In a welding robot's elbow, one housing joins the pitch joint to the forearm's roll joint. Count from the pitch axis: X forward, Y toward its motor, Z up. The pitch reducer's carrier, 94 mm across with nine M8 on 62 mm, seats at Y −24, and its motor (80 mm pilot, four M6 on 100 mm) at Y 0. The roll axis runs along X at Z 200. Its steel bearing cup, 118.9 mm across with a 131.4 mm flange, goes in from behind, is bonded, and stops at X 138; a 110 mm seal lies at X 168 to 175, and a cover shuts the rear at X 66. A vertical pinion at X 105, Y 40 comes up from a gear case at Z 92, in 32 mm ball bearings and a 21 mm needle bearing. The gears run in oil. Two M12 stop screws in 25 mm buffers, seated at Y −61 and 88 mm from the pitch axis, meet a lug on the lower arm just past −85° and 190° of pitch, counted from square to that arm. The housing also carries the bracket of a 7 kg wire feeder (two M8 at X 38), a cable junction (two M4 at Y −42) and a cable clip (M6 at Y −77), and takes a 6 mm gauge pin at each joint. Peak torques are 612 N m in pitch and 110 N m in roll. Yearly need: 1,500.

Two crossing axes and an oil room in one piece call for a casting: A356, sand-cast over a core, with the bores milled.

The core leaves the gear room at 126 mm, and boring to 132 mm takes 3 mm a side. That bore runs in from the rear to X 138, where its floor stops the cup's flange. The cup's own seat, 119 mm, leaves 0.05 mm a side for the bond. The seal's seat is bored from the front.

At the pitch joint, 19 mm of metal lies between the carrier's seat and the floor of the motor's pilot. The M8 heads are sunk 9 mm, which leaves 10 mm to clamp and lets the motor sit over them.

The pinion's bore is stepped and cut entirely from below: 32 mm for the thrust bearings, 24 mm for a seal and a reamed seat for the needle bearing. The seal keeps the oil from the grease below. A sight glass, a filler and a drain serve the oil room. The drain enters at Z 186, 52 mm above the room's floor, and with the forearm level it leaves over half the oil inside. So the oil is changed with the forearm pointing straight up: the drain, at X 82, then lies just above the rear cover, which reaches in to X 74, and only the last 5 mm stays.

The model, in build123d:

```python
"""Elbow housing."""

import math
from collections import defaultdict, namedtuple
from functools import cache
from build123d import *

X, Y, Z, O = Vector(1, 0, 0), Vector(0, 1, 0), Vector(0, 0, 1), Vector(0, 0, 0)
ELBOW_Z = 200
J3_RANGE = (-85, 190)
DRAFT, STOCK, EDGE_R = 1.5, 3, 3
LEAD = 0.5
GROOVE_W, GROOVE_DEPTH = 2.7, 1.6  # squeezes an O-ring of 2 mm cord by 20%
BUFFER_D = 25
OVERRUN = 1.5
GAUGE_D, EAR_D = 6, 16  # with its axis at zero, a gauge pin slides through a reamed hole in each of the two links
J3_FACE_Y = -78
Lug = namedtuple("Lug", "inner outer half_angle top buffer_r pad")  # top, pad: the Y of the lug's top and of its buffers' seat
J3_LUG = Lug(77, 98, 24, -64, 88, -61)
ELBOW_IN_Y, NECK_Z, NECK_REAR, NECK_FRONT, NECK_Y = -28, 92, 38, 162, 88
BARREL_REAR, BARREL_FRONT, J4_MARK_Y = 66, 176, -8
BARREL = [(88, -34), (88, 40), (32, 97), (0, 98), (-32, 97), (-77, 45), (-77, -40), (-42, -84), (0, -85), (56, -84)]
BARREL_NOSE = [(60, -23), (60, 35), (28, 69), (0, 70), (-28, 69), (-60, 33), (-60, -27), (-27, -64), (0, -65), (23, -64)]
J4_ROOM_D = 132
J4_BEARING_X = 134
J4_SEAL_X = 168
J4_CUP_D = 119
J4_CUP_FLANGE_T = 4
J4_CUP_END = 162.5
J4_SHOULDER_D = 106
J4_PINION_X = 105
J4_OFFSET = 40
CASE_T = 25
RETAINER_T = 3
Teeth = namedtuple("Teeth", "start end d depth")  # the toothed head of a hypoid pinion; d: over its tips; depth: how far it reaches into its ring
J4_TEETH = Teeth(61, 85, 14.6, 2.8)
PINION_SEAL_BACK, NEEDLE_BACK = 32, 25  # how far behind its head the seal and the needle bearing begin
NEEDLE_SEAT_D = 20.97  # 21 R6: a drawn cup takes its size and grip from its bore, here in light alloy
BRACKET_T = 8
Motor = namedtuple("Motor", "name half flat length flange pilot spigot pcd shaft shoulder reach bearing")
MEDIUM = Motor("Medium", 45, 18, 135, 8, 80, 4.5, 100, 16, 28, 58, (20, 42, 12))
Reducer = namedtuple("Reducer", "flange body spigot carrier flange_t spigot_l length input_end")
J3_RV = Reducer(133, 112, 110, 94, 20, 9, 54, 10)
J4_SEAL = (95, 110, 7)
B7201 = (12, 32, 10)
HK1512 = (15, 21, 12)
PINION_SEAL = (15, 24, 5)
PITCH = {2.5: 0.45, 3: 0.5, 4: 0.7, 5: 0.8, 6: 1, 8: 1.25, 10: 1.5, 12: 1.75, 16: 2}
CLEARANCE = {2.5: 2.9, 3: 3.4, 4: 4.5, 5: 5.5, 6: 6.6, 8: 9, 10: 11, 16: 18}
COUNTERBORE = {3: 6.5, 4: 8, 5: 10, 6: 11, 8: 14.5, 10: 18, 16: 28}
Holes = namedtuple("Holes", "name kind spots up d depth pitch fit", defaults=[0, "H7"])  # kind: drill, tap, ream, flat or sink
Seat = namedtuple("Seat", "name at up d depth rough lead", defaults=[0, LEAD])  # a bore; rough: what is open before
Pocket = namedtuple("Pocket", "name at up w h r depth angle", defaults=[0])
Facing = namedtuple("Facing", "name at up w h stock")
Gland = namedtuple("Gland", "name at up d")  # a groove for an O-ring in a flat face; d: its outer diameter


class Screws(namedtuple("Screws", "name kind d length spots up grip")):
    """A set of like screws, whose heads bear at spots and which clamp a thickness grip."""

    def through(self, sunk=0):
        mouths = [p + self.up * sunk for p in self.spots]
        holes = [Holes(self.name, "drill", mouths, self.up, CLEARANCE[self.d], self.grip + sunk + 0.5)]
        if sunk:
            holes.append(Holes(self.name, "flat", mouths, self.up, COUNTERBORE[self.d], sunk))
        if self.kind == "Sunk":
            holes.append(Holes(self.name, "sink", mouths, self.up, 2.24 * self.d, 1.12 * self.d))
        return holes

    def passing(self, below):
        """The holes through a piece that lies so far below the heads."""
        return self._replace(spots=[p - self.up * below for p in self.spots], grip=self.grip - below).through()[0]

    def tapped(self, depth=0):
        pitch = PITCH[self.d]
        mouths = [p - self.up * self.grip for p in self.spots]
        return Holes(self.name, "tap", mouths, self.up, self.d, depth or math.ceil(self.length - self.grip + 1.6 * pitch), pitch)


def face(at, up, toward=None):
    return Plane(at, x_dir=toward or (Y if abs(up.X) > 0.9 else X - up * up.X), z_dir=up)


def around(at, up, pcd, count, start=0):
    return [face(at, up).from_local_coords(Vector(pcd / 2, 0).rotate(Axis.Z, start + k * 360 / count)) for k in range(count)]


def grid(xs, ys, zs):
    return [Vector(x, y, z) for x in xs for y in ys for z in zs]


def laid_on(plane, holes):
    """Holes of the piece that lies on plane, in the coordinates of its link."""
    return holes._replace(spots=[plane.from_local_coords(p) for p in holes.spots], up=plane.from_local_coords(holes.up) - plane.origin)


def outline(points, radius=0):
    """A polygon with rounded corners."""
    points = list(points)
    if sum(a[0] * b[1] - a[1] * b[0] for a, b in zip(points, points[1:] + points[:1])) < 0:
        points.reverse()
    with BuildSketch() as sketch:
        Polygon(*points, align=None)
        if radius:
            fillet(sketch.vertices(), radius)
    return sketch.sketch


def oblong(u0, u1, v0, v1, radius=0):
    return outline([(u0, v0), (u1, v0), (u1, v1), (u0, v1)], radius)


def across_x(x):
    return Plane.YZ.offset(x)


def across_y(y):
    return Plane.XZ.offset(-y)


def drafted(sketch, height, edge=EDGE_R, draft=DRAFT):
    """A pad that narrows upward, with a rounded top edge."""
    with BuildPart() as pad:
        extrude(sketch, height, taper=draft)
        if edge:
            fillet(pad.faces().sort_by(Axis.Z)[-1].edges(), edge)
    return pad.part


def slab(sketch, y0, y1, parting=0, edge=EDGE_R, draft=DRAFT):
    """An XZ outline on the parting plane, drawn with draft to y0 and to y1."""
    with BuildPart() as body:
        if y0 < parting:
            add(drafted(sketch, parting - y0, edge * (parting - y0 > edge), draft))
        if y1 > parting:
            add(drafted(sketch, y1 - parting, edge * (y1 - parting > edge), draft).mirror(Plane.XY))
    return across_y(parting) * body.part


def corners(part, inside=True):
    """The sharp inside or outside edges of a casting."""
    sides = defaultdict(list)
    for side in part.faces():
        for edge in side.edges():
            sides[edge].append(side.normal_at(edge @ 0.5))
    return [edge for edge, (a, *b) in sides.items() if b and a.get_angle(b[0]) > 20 and part.solid().is_inside(edge @ 0.5 + (a - b[0]).normalized() * 0.3) == inside]


def steps(z, *runs):
    """A turned contour from z upward; a run is (diameter, end) or (first diameter, last diameter, end)."""
    points = []
    for *d, end in runs:
        points += [p for p in ((d[0] / 2, z), (d[-1] / 2, end)) if p not in points]
        z = end
    return points


def half_section(outside, inside=None, lead=LEAD):
    """The (r, z) corners of a turned piece, with a lead-in chamfer on each square outer edge."""
    low, high = outside[0][1], outside[-1][1]
    if not isinstance(inside, list):
        inside = steps(low, (inside or 0, high))
    ring, points = [Vector(p) for p in outside + inside[::-1]], []
    for a, b, c in zip(ring[-1:] + ring, ring, ring[1:] + ring[:1]):
        come, go = (b - a).normalized(), (c - b).normalized()
        size = min(lead, (b - a).length / 2.5, (c - b).length / 2.5)
        points += [b - come * size, b + go * size] if size and b.X and come.cross(go).Z > 0.999 else [b]
    return [(p.X, p.Y) for p in points]


def turn(section, mode=Mode.ADD):
    revolve(Plane.XZ * outline(section), Axis.Z, mode=mode)


def drill_depth(holes):
    """How deep the drill's full diameter goes."""
    return holes.depth + {"tap": 2 * holes.pitch, "ream": 1}.get(holes.kind, 0)


def drill_size(holes):
    return round(holes.d - {"tap": holes.pitch - 0.001, "ream": 0.1 if holes.d < 13 else 0.5}.get(holes.kind, 0), 1)


def cutter(cut):
    """What a machined feature takes away, with its mouth on z = 0."""
    with BuildPart() as tool:
        if isinstance(cut, Facing):
            extrude(oblong(-cut.w / 2, cut.w / 2, -cut.h / 2, cut.h / 2), cut.stock + 1)
        elif isinstance(cut, Pocket):
            extrude(oblong(-cut.w / 2, cut.w / 2, -cut.h / 2, cut.h / 2, cut.r).moved(Rot(Z=cut.angle)), -cut.depth)
        elif isinstance(cut, Gland):
            turn(half_section(steps(-GROOVE_DEPTH, (cut.d, 0)), cut.d - 2 * GROOVE_W, 0))
        elif isinstance(cut, Seat):
            mouth = [(cut.d / 2, -cut.lead)] * bool(cut.lead) + [(cut.d / 2 + cut.lead, 0)]
            turn([(0, -cut.depth), (cut.d / 2, -cut.depth), *mouth, (0, 0)])
        elif cut.kind == "sink":
            turn([(0, -cut.depth), (cut.d / 2, 0), (0, 0)])
        else:
            core, deep = (cut.d if cut.d - drill_size(cut) < 0.2 else drill_size(cut)) / 2, drill_depth(cut)
            point = 0 if cut.kind == "flat" else core / math.tan(math.radians(59))
            widened = [(core, -cut.depth), (cut.d / 2, -cut.depth)] * (core < cut.d / 2)
            turn([(0, -deep - point), (core, -deep), *widened, (cut.d / 2, 0), (0, 0)])
    return tool.part


def machine(cuts):
    for cut in cuts:
        tool = cutter(cut)
        with Locations(*[face(p, cut.up) for p in (cut.spots if isinstance(cut, Holes) else [cut.at])]):
            add(tool, mode=Mode.SUBTRACT)


J4_AT = Z * ELBOW_Z
J4_PINION = Vector(J4_PINION_X, J4_OFFSET, NECK_Z)
PINION_JOURNAL = 2 * B7201[2]


def motor_screws(motor, at, up, d, length):
    return Screws("motor screws", "Cap", d, length, around(at + up * motor.flange, up, motor.pcd, 4, 45), up, motor.flange)


def retainer_screws(at, up):
    return Screws("retainer screws", "Button", 3, 10, around(at + up * RETAINER_T, up, 39, 4, 45), up, RETAINER_T)


def buffer_screws(at, lug, low, high):
    """Two screws whose sleeved heads stop a lug, which swings from low to high about Y, counted from +Z."""
    beyond = lug.half_angle + OVERRUN + math.degrees(math.asin(BUFFER_D / 2 / lug.buffer_r))
    return Screws("buffer screws", "Cap", 12, 25, [at + Vector(0, lug.pad, lug.buffer_r).rotate(Axis.Y, a) for a in (low - beyond, high + beyond)], -Y, 0)


J3_BUFFERS = buffer_screws(O, J3_LUG, *(180 + a for a in J3_RANGE))
J3_CARRIER_SCREWS = Screws("carrier screws", "Cap", 8, 25, around(Y * (J3_FACE_Y + J3_RV.length + 10), Y, 62, 9), Y, 10)
J3_MOTOR_SCREWS = motor_screws(MEDIUM, O, Y, 6, 20)
J4_RETAINER_SCREWS = Screws("retainer screws", "Cap", 3, 16, around(J4_AT + X * (J4_BEARING_X - 3), X, 125, 12, 15), -X, 3 + J4_CUP_FLANGE_T)
J4_COVER_SCREWS = Screws("cover screws", "Cap", 4, 16, around(J4_AT + X * (BARREL_REAR - 6), X, 142, 8, 22.5), -X, 6)
J4_CASE_SCREWS = Screws("gear case screws", "Cap", 5, 35, grid((45, 140), (18, 76), [NECK_Z - CASE_T]), -Z, CASE_T)
J4_PINION_SCREWS = retainer_screws(J4_PINION, -Z)
J4_DOWELS = grid((45, 150), [47], [NECK_Z])
CLIP_AT = Vector(88, -78, 136)  # holds the welding cable out of the lower arm's sweep
CLIP_SCREW = Screws("clip screw", "Cap", 6, 12, [CLIP_AT + Vector(0, -1, 32)], -Y, 2)
BRACKET_SCREWS = Screws("feeder bracket screws", "Cap", 8, 20, grid([NECK_REAR - BRACKET_T], (39, 66), [NECK_Z + 16]), -X, BRACKET_T)
ELBOW_JUNCTION = face(Vector(102, -42, 104), -Y)
JUNCTION_SCREWS = Screws("junction screws", "Cap", 4, 30, grid((-34, 34), [0], [24]), Z, 24)


def dowel_holes(spots, up, depth=5.5, d=4):
    return Holes("dowels", "ream", spots, up, d, depth)


def pinion_bore(at, up, teeth):
    return [Seat("thrust bearings", at, up, B7201[1], PINION_JOURNAL), Holes("pinion way", "drill", [at], up, 18.5, teeth.start + 5),
            Holes("pinion seal", "ream", [at], up, PINION_SEAL[1], teeth.start - PINION_SEAL_BACK + PINION_SEAL[2]),
            Holes("needle bearing", "ream", [at], up, NEEDLE_SEAT_D, teeth.start - NEEDLE_BACK + HK1512[2], fit="= 21 R6")]


def zero_mark(at, up):
    """A dimple, which lines up with its mate across the joint when the axis is at zero."""
    return Holes("zero mark", "drill", [at + up * 0.5], up, 2, 1.5)


def gauge_hole(at, up, depth):
    return Holes("mastering pin", "ream", [at], up, GAUGE_D, depth)


J4_GAUGE = (Y * 62.5).rotate(Axis.X, 151)
J3_GAUGE = (Z * 76).rotate(Axis.Y, sum(J3_RANGE) / 2)


def flush_port(name, at, up, way, way_d=4):
    """A port for a taper plug, and the drilled way behind it."""
    return [Holes(name, "tap", [at], up, 8, 10, 1), Holes(name, "drill", [at], up, way_d, way)]


def port(name, at, up, d, pitch, way, way_d=6):
    """A spot-faced, tapped port, and the drilled way behind it."""
    return [Holes(name, "flat", [at + up * 2], up, d + 6, 2), Holes(name, "tap", [at], up, d, 10, pitch), Holes(name, "drill", [at], up, way_d, way)]


def buffer_pad(buffers):
    a, b = buffers.spots
    with BuildSketch() as plan:
        SlotCenterPoint(((a.X + b.X) / 2, (a.Z + b.Z) / 2), (a.X, a.Z), BUFFER_D + 3)
    return slab(plan.sketch, a.Y - STOCK, 0)


def buffer_seat(buffers):
    a, b = buffers.spots
    return [Pocket("buffer seat", (a + b) / 2 - Y * STOCK, -Y, abs(a.X - b.X) + 32, abs(a.Z - b.Z) + 32, 11, STOCK), buffers.tapped()]


def tongue(at, way):
    """The XZ outline of a cast ear round a gauge hole, which runs along way into its link."""
    middle = at + way.normalized() * 5
    with BuildSketch() as plan:
        SlotCenterPoint((middle.X, middle.Z), (at.X, at.Z), EAR_D)
    return plan.sketch


ELBOW_GLASS, ELBOW_PLUGS = Vector(110, NECK_Y - 2, ELBOW_Z + 26), [Vector(82, NECK_Y - 2, ELBOW_Z - 14), Vector(70, NECK_Y - 2, NECK_Z + 14)]
J3_PLUG, J3_GLAND = Vector(-5, -13, -52), Gland("carrier O-ring", Y * (J3_FACE_Y + J3_RV.length), -Y, 81)
J4_FILLER = J4_AT + Vector(100, -14, 98)
NOSE_HOLES = [J4_AT + Vector(BARREL_FRONT, y, z) for y, z in ((56, 32), (25, -60), (-25, -60))]
J4_CUP_X = J4_BEARING_X + J4_CUP_FLANGE_T


@cache
def elbow_body():
    with BuildPart() as barrel:
        loft([Pos(J4_AT) * (across_x(x) * outline(points)) for x, points in ((55, BARREL), (131, BARREL), (184, BARREL_NOSE))], ruled=True)
        fillet([e for e in barrel.edges() if BARREL_REAR < e.center().X < BARREL_FRONT and abs(e.center().Y) > 1], 6)
        add(slab(oblong(BARREL_REAR - 5, BARREL_FRONT + 5, 90, 320), -100, 100, edge=0), mode=Mode.INTERSECT)
    with BuildPart() as part:
        add(slab(outline([(-53, -53), (53, -53), (100, 30), (148, 92), (148, 120), (62, 120), (20, 70), (-53, 53)], 9), ELBOW_IN_Y - STOCK, STOCK))
        add(slab(outline([(NECK_REAR - 5, NECK_Z - 5), (NECK_FRONT + 3, NECK_Z - 5), (NECK_FRONT + 3, 112), (150, 127), (NECK_REAR - 5, 121)], 7), -44, NECK_Y))
        add(barrel.part)
        fillet([e for e in corners(part) if e.center().Z < NECK_Z], EDGE_R)
        add(buffer_pad(J3_BUFFERS))
        add(slab(tongue(J3_GAUGE, J3_GAUGE), J3_LUG.pad - 2, 0, edge=1))
    return part.part


@cache
def elbow_room():
    with BuildPart() as part:
        turn(half_section(steps(50, (J4_ROOM_D - 6, J4_BEARING_X - STOCK), (100, 190)), lead=3))
    return face(J4_AT, X) * part.part


ELBOW_CUTS = [
    Seat("carrier face", Y * (ELBOW_IN_Y - STOCK), -Y, 130, STOCK, 0, 0),
    Pocket("junction face", ELBOW_JUNCTION.origin - Y * 10, -Y, 104, 38, 11, 10), laid_on(ELBOW_JUNCTION, JUNCTION_SCREWS.tapped()),
    Seat("carrier pilot", Y * ELBOW_IN_Y, -Y, J3_RV.carrier, 4), J3_GLAND,
    Pocket("J3 motor face", Vector(-8, STOCK, -8), Y, 114, 114, 11, STOCK),
    Seat("J3 motor pilot", O, Y, MEDIUM.pilot, 5),
    Seat("shaft way", Y * -5, Y, 34, 20, 0, 0),
    *J3_CARRIER_SCREWS.through(9), J3_MOTOR_SCREWS.tapped(),
    Pocket("gear case face", Vector(100, NECK_Y, NECK_Z - 12), Y, 170, 24, 11, NECK_Y - 4),
    *port("sight glass", ELBOW_GLASS, Y, 16, 1.5, 32), *port("oil port", ELBOW_PLUGS[0], Y, 10, 1, 26), *port("grease port", ELBOW_PLUGS[1], Y, 10, 1, 47),
    Pocket("rear face", J4_AT + Vector(BARREL_REAR - 6, 5, 17), -X, 190, 188, 11, 6),
    Seat("gear room", J4_AT + X * BARREL_REAR, -X, J4_ROOM_D, J4_CUP_X - BARREL_REAR, 96),
    Seat("cup seat", J4_AT + X * J4_CUP_X, -X, J4_CUP_D, J4_CUP_END - J4_CUP_X + 0.2, 96, 0),
    Pocket("bracket face", Vector(NECK_REAR - 6, 22, 108.5), -X, 150, 47, 11, 6),
    J4_RETAINER_SCREWS.tapped(), J4_COVER_SCREWS.tapped(), BRACKET_SCREWS.tapped(),
    Facing("front face", J4_AT + X * BARREL_FRONT, X, 140, 160, 5),
    Seat("seal seat", J4_AT + X * BARREL_FRONT, X, J4_SEAL[1], BARREL_FRONT - J4_SEAL_X, 96),
    Seat("shoulder", J4_AT + X * J4_SEAL_X, X, J4_SHOULDER_D, 7, 96, 0),
    *pinion_bore(J4_PINION, -Z, J4_TEETH), J4_PINION_SCREWS.tapped(), J4_CASE_SCREWS.tapped(), dowel_holes(J4_DOWELS, -Z),
    Holes("grease way", "drill", [Vector(ELBOW_PLUGS[1].X, J4_OFFSET, NECK_Z)], -Z, 8, 19), *port("J3 grease port", J3_PLUG, -Z, 10, 1, 38, 4),
    *flush_port("oil filler", J4_FILLER, Z, 36), *buffer_seat(J3_BUFFERS), CLIP_SCREW.tapped(), Holes("fixture holes", "tap", NOSE_HOLES, X, 5, 8, PITCH[5]),
    gauge_hole(J3_GAUGE + Y * J3_LUG.pad, -Y, 10), gauge_hole(J4_AT + J4_GAUGE + X * BARREL_FRONT, X, 7), zero_mark(J4_AT + Vector(BARREL_FRONT, J4_MARK_Y, 58), X),
]

with BuildPart() as part:
    add(elbow_body())
    add(elbow_room(), mode=Mode.SUBTRACT)
    machine(ELBOW_CUTS)

result = part.part
```
